Stones must not reach two hydraulic travel motors when a tracked dredging robot backs up. This part shields them from below and behind.

- Datum: the motors' common axis, 166 mm above the ground. Bodies are 103 mm in diameter.
- It hangs from a cross plate of S355, 434 mm wide and 6.35 mm thick, whose front face is 137 mm ahead of the axis and whose lower edge is 62 mm below it.
- The rubber belts are 484 mm apart and end 166 mm behind the axis; stay inside both. Keep 75 mm off the ground.
- Push: 3.4 kN forward at the guard's highest point.
- The robot is nose-heavy, so 20 kg or more is welcome here.
- Silt and water must run out.
- 60 a year.

Floor and rear shield are one plate of S235, laser cut and bent once, so no weld lies on the corner that meets stones. It is 434 mm wide like the cross plate it is welded to, reaches 120 mm behind the motors' axis and rises 134 mm above it.

The floor clears the motor bodies by 10.6 mm and the ground by 88 mm. The rear shield stands 52.6 mm behind the bodies.

A push of 3.4 kN at the top edge, 204 mm above the floor's middle, gives 0.69 kN m. Across the row of drains 344 mm of width remains, so the stress is 48 MPa. The cross plate is the weaker: at its lower edge, 196 mm below the push, 0.67 kN m bends its 6.35 mm to 229 MPa on average, under the 355 MPa at which it yields.

The weld between them sets where the floor begins. If the floor ended flush with the cross plate's front face, a fillet would fit only behind it, and the push would open that fillet's root: with a 4 mm throat it would see 576 MPa, and S235 yields at 235. So the floor runs 10 mm ahead of that face, and a fillet with a 4 mm throat lies along both faces of the cross plate; the pair sees about 60 MPa.

Strength alone would allow thinner plate. At 15.88 mm the guard weighs about 24 kg, and that mass far behind the front wheels works against tipping forward. The inside bend radius is 32 mm, twice the thickness. Three 30 mm holes drain the floor.

CAD program (CadQuery, mm):

```python
"""Motor guard.

x runs across, the front is toward -y and z = 0 is the ground. The motors' axis lies at y = 480, z = 166.
"""

import cadquery as cq

T8 = 7.94
T16 = 15.88
CHASSIS_X = 225
CHASSIS_IN = CHASSIS_X - T8
REAR_CROSS_Y = 343
GUARD_Y, GUARD_Z, GUARD_R, GUARD_T = 600, (88, 300), 32, T16  # under and behind the travel motors
GUARD_LEDGE = 10  # the floor runs this far ahead of the cross plate, for a fillet along its front face too

low, high = GUARD_Z
front = REAR_CROSS_Y - GUARD_LEDGE
outer_r = GUARD_R + GUARD_T  # GUARD_R is the inside radius of the bend

guard = (
    cq.Workplane("YZ")
    .moveTo(front, low)
    .lineTo(GUARD_Y - outer_r, low)
    .tangentArcPoint((GUARD_Y, low + outer_r), relative=False)
    .lineTo(GUARD_Y, high)
    .lineTo(GUARD_Y - GUARD_T, high)
    .lineTo(GUARD_Y - GUARD_T, low + outer_r)
    .tangentArcPoint((GUARD_Y - outer_r, low + GUARD_T), relative=False)
    .lineTo(front, low + GUARD_T)
    .close()
    .extrude(CHASSIS_IN, both=True)
)

# drains
drains = (
    cq.Workplane("XY", origin=(0, 420, low))
    .pushPoints([(x, 0) for x in (-140, 0, 140)])
    .circle(30 / 2)
    .extrude(GUARD_T)
)

result = guard.cut(drains)
```
